The front frame of a hot-swap drive tray carries the tray's lever and catch. 12,000 a year. Origin: middle of the bay's mouth, 6 mm behind the tray's front face; x right, y back, z up, in mm.

- Bay: 107 wide, trays 27.6 apart in height.
- Tray pan: front wall at y 14, two 2.2 mm screws from behind at (x,z) −38,−8.2 and 29,8.2. Cooling air enters through it between x −34 and 25.
- Lever: fills x −52 to 37, y −6 to 2, less a notch for the catch's button from x 34.8 on, within z ±10.4. Its 2 mm pin, fixed in the lever, turns at x −46.5, y −0.7; within z ±6 the lever is hollow there. It opens 85° and must stop. Seating a drive puts 40 N on the pin. Two heels behind the lever, from z ±6 to ±9.8, reach x −55.2 and hook into the bay's left wall; as it opens they swing in through the frame's left end, as far back as y 9.5.
- Lever spring: coil 5.1 long on that pin; one leg rests at x −38, y 12.
- Catch: fixed 2 mm pin at x 36, y 9. Its 5 mm coil spring stands at x 43.5, on y 12. Its tail stops at x 32, y 12. Its button fills x 35 to 46.4, z ±10; pressed, it swings 5.8° to the right and must stop there, at x 47.9.
- Light guides: end at x 50, z ±5.5, y −4.4.

Hinge lugs, spring seats and lamp holes in one piece call for moulding, and 12,000 a year pays for the tool. PC-ABS V0 is tough and flame-retardant. The frame is 104.6 x 25.5 x 20 mm, which leaves 2.1 mm between trays.

It opens front to back with 0.6° of draft; side cores form the pin holes. Top and bottom walls are about 2.35 mm thick. Two lugs, 2.6 mm thick at the pin, stand inside the hollow lever, with the spring's coil between them. Bored 2.2 mm, they let the pin turn: 40 / (2 x 2.6 x 2) = 3.8 MPa. The catch's pin doesn't turn, so its holes are 1.98 mm and grip it.

The left ends of the walls are cut to the angle of the open lever and stop it at 85°. The back wall is open over 59.5 x 20.2 mm for air, but stays whole where the spring leg, the catch's tail and the screw bosses need it. Over the light guides the front is 1.5 mm thick, with two 1.5 mm holes.

The model, in FreeCAD:

```python
"""Tray bezel."""

import FreeCAD as App
import Part
from FreeCAD import Vector
from math import cos, radians, sin, tan

SIDES = (-1, 1)

DRAFT = 0.6
TRAY_FRONT = 14
FACE_Y = -6
FACE_Z = 12.75
LEVER_X = (-52, 37)
LEVER_BACK = 2
LEVER_SWING = 85
PIVOT = (-46.5, -0.7)
CATCH_PIVOT = (36, 9)
CATCH_SPRING_X = 43.5
BEZEL_BACK = 12
BEZEL_BOSSES = [(-38, -8.2), (29, 8.2)]
LIGHT_X = 50.1
LIGHT_Z = 5.5
LUG_Z = (2.9, 5.8)
PIN_SEAT, PIN_BORE = 1.98, 2.2  # for pins of 2

TO_FRONT = Vector(0, -1, 0)


def drafted(x, y, z):
    """A block that narrows from y[0] to y[1]."""
    inset = abs(y[1] - y[0]) * tan(radians(DRAFT))
    wide = (x[0], x[1], min(z), max(z))
    narrow = (x[0] + inset, x[1] - inset, min(z) + inset, max(z) - inset)
    low, high = (wide, narrow) if y[1] > y[0] else (narrow, wide)
    return Part.makeWedge(
        low[0], min(y), low[2], high[2], high[0],
        low[1], max(y), low[3], high[3], high[1],
    )


def profile(points, width):
    """An outline in x and y, extruded evenly about the middle."""
    corners = [Vector(x, y, -width / 2) for x, y in points]
    outline = Part.makePolygon(corners + corners[:1])
    return Part.Face(outline).extrude(Vector(0, 0, width))


(px, py), swing = PIVOT, radians(LEVER_SWING)
stop = [(px + (LEVER_BACK - py + 0.03 - (y - py) * cos(swing)) / sin(swing), y) for y in (0, 5.8)]

bezel = (
    drafted((LEVER_X[0], 52.6), (TRAY_FRONT, FACE_Y), (-FACE_Z, FACE_Z))
    .cut(drafted((-60, LEVER_X[1] + 0.4), (FACE_Y, LEVER_BACK + 0.35), (-15, 15)))
    .cut(profile([(-60, 0), *stop, (-60, 5.8)], 30))
    .cut(drafted((-60, 47.9), (FACE_Y, BEZEL_BACK), (-10.4, 10.4)))
    .cut(drafted((49.1, 51.3), (TRAY_FRONT, FACE_Y + 1.5), (-10, 10)))
)

for side in SIDES:
    bezel = bezel.fuse(drafted((px - 2.6, px + 5.5), (BEZEL_BACK, py - 2.5), [side * z for z in LUG_Z]))

bezel = bezel.cut(profile([(px - 1, py - 2.5), (px - 3, py - 0.5), (px - 3, py - 2.5)], 12))
bezel = bezel.cut(
    profile(
        [
            (px + 1, py - 2.5),
            (px + 6, py - 2.5),
            (px + 6, BEZEL_BACK),
            (px + 5.4, BEZEL_BACK),
            (px + 2.6, py + 3),
            (px + 2.5, py - 1),
        ],
        12,
    )
)
bezel = bezel.cut(profile([(-34, BEZEL_BACK), (25.5, BEZEL_BACK), (25.5, TRAY_FRONT), (-34, TRAY_FRONT)], 20.2))

boss_length = BEZEL_BACK - 5
boss_tip = 2.4 - boss_length * tan(radians(DRAFT))
for x, z in BEZEL_BOSSES:
    bezel = bezel.fuse(Part.makeCone(2.4, boss_tip, boss_length, Vector(x, BEZEL_BACK, z), TO_FRONT))
bezel = bezel.fuse(Part.makeCylinder(3.4 / 2, 2, Vector(CATCH_SPRING_X, BEZEL_BACK, 0), TO_FRONT))

for x, z in BEZEL_BOSSES:
    bezel = bezel.cut(Part.makeCylinder(1.7 / 2, 7.2, Vector(x, TRAY_FRONT, z), TO_FRONT))
for side in SIDES:
    bezel = bezel.cut(Part.makeCylinder(1.5 / 2, 4, Vector(LIGHT_X, FACE_Y + 3, side * LIGHT_Z), TO_FRONT))
bezel = bezel.cut(Part.makeCylinder(PIN_BORE / 2, 30, Vector(*PIVOT, -15)))
bezel = bezel.cut(Part.makeCylinder(PIN_SEAT / 2, 30, Vector(*CATCH_PIVOT, -15)))

result = bezel.removeSplitter()
Part.show(result)
```
